A solar model car drives its rear axle through one open pair of spur gears, and this is the larger one. It sits on a plain steel rod 3.175 mm in diameter, 20.5 mm above the track, and meshes at 24.25 mm centres with a 20-tooth pinion of module 0.8 and 20° pressure angle, whose teeth are 11 mm wide. The axle must turn at half the pinion's speed, up to 3,750 rpm, with 6 mN·m at the start. The gear rises through a slot in the deck, 15.9 mm wide, that ends 20.6 mm ahead of the axle. Dust and dry running are normal. One is made a year, and every gram slows the car.

Half speed against 20 teeth asks for 40. At module 0.8 the tips are 33.6 mm across, which leaves 3.7 mm above the track. The nominal centres are 24, so the given 24.25 adds running clearance, and I also thin the teeth by 0.1 mm.

Acetal runs dry and cuts cleanly. For a single gear I machine a blank and hob it on its bore, so teeth and bore run true. The load on the teeth is only 6 / 16 = 0.4 N, so 6.4 mm of width is ample. Recesses in both faces leave a 2 mm web and save about 2.6 g. The 7 mm hub keeps the full width for grip: its 3.1 mm bore is 0.075 tight on the rod, with 0.3 mm lead-ins, and needs no key or screw.

The part in build123d (millimetres):

```python
"""Gear."""

import math
from build123d import *

PRESS_BORE = 3.1  # wheels and gear are 0.075 tight on the plain rod, which holds over twenty times the drive's torque
LEAD_IN = 0.3  # chamfer at the mouth of every bore
MODULE = 0.8
GEAR_TEETH = 40
PRESSURE_ANGLE = 20
BACKLASH = 0.1  # off each wheel's teeth
GEAR_W, GEAR_RECESS_D, GEAR_WEB_T, GEAR_HUB_D = 6.4, 24, 2, 7


def press_bore(d, length):
    """The tool for a pressed bore from z = 0 to length, with a lead-in at each end."""
    r = d / 2
    with BuildPart(mode=Mode.PRIVATE) as bore:
        with BuildSketch(Plane.XZ):
            with BuildLine():
                Polyline((0, 0), (r + LEAD_IN, 0), (r, LEAD_IN), (r, length - LEAD_IN), (r + LEAD_IN, length), (0, length), close=True)
            make_face()
        revolve(axis=Axis.Z)
    return bore.part


def tip_d(teeth):
    return MODULE * (teeth + 2)


def spur_outline(teeth):
    """Involute teeth, the first centred on +x."""
    pitch_r, alpha = MODULE * teeth / 2, math.radians(PRESSURE_ANGLE)
    base_r, root_r, tip_r = pitch_r * math.cos(alpha), pitch_r - 1.25 * MODULE, tip_d(teeth) / 2
    involute = lambda angle: math.tan(angle) - angle
    half = lambda r: (math.pi * MODULE / 2 - BACKLASH) / (2 * pitch_r) + involute(alpha) - involute(math.acos(min(base_r / r, 1)))
    polar = lambda r, angle: (r * math.cos(angle), r * math.sin(angle))
    start_r, step = max(base_r, root_r), 2 * math.pi / teeth
    radii = [start_r + (tip_r - start_r) * k / 4 for k in range(5)]
    with BuildSketch(mode=Mode.PRIVATE) as outline:
        with BuildLine():
            for middle in (k * step for k in range(teeth)):
                for side in (-1, 1):
                    Spline(*[polar(r, middle + side * half(r)) for r in radii])
                    if root_r < base_r:
                        Line(polar(root_r, middle + side * half(root_r)), polar(base_r, middle + side * half(base_r)))
                ThreePointArc(polar(tip_r, middle - half(tip_r)), polar(tip_r, middle), polar(tip_r, middle + half(tip_r)))
                ThreePointArc(polar(root_r, middle + half(root_r)), polar(root_r, middle + step / 2), polar(root_r, middle + step - half(root_r)))
        make_face()
    return outline.sketch


with BuildPart() as gear:
    extrude(spur_outline(GEAR_TEETH), GEAR_W, dir=(0, 0, 1))
    recess = (GEAR_W - GEAR_WEB_T) / 2
    with BuildSketch(Plane.XY, Plane.XY.offset(GEAR_W - recess)):
        Circle(GEAR_RECESS_D / 2)
        Circle(GEAR_HUB_D / 2, mode=Mode.SUBTRACT)
    extrude(amount=recess, mode=Mode.SUBTRACT)
    add(press_bore(PRESS_BORE, GEAR_W), mode=Mode.SUBTRACT)

result = gear.part
```
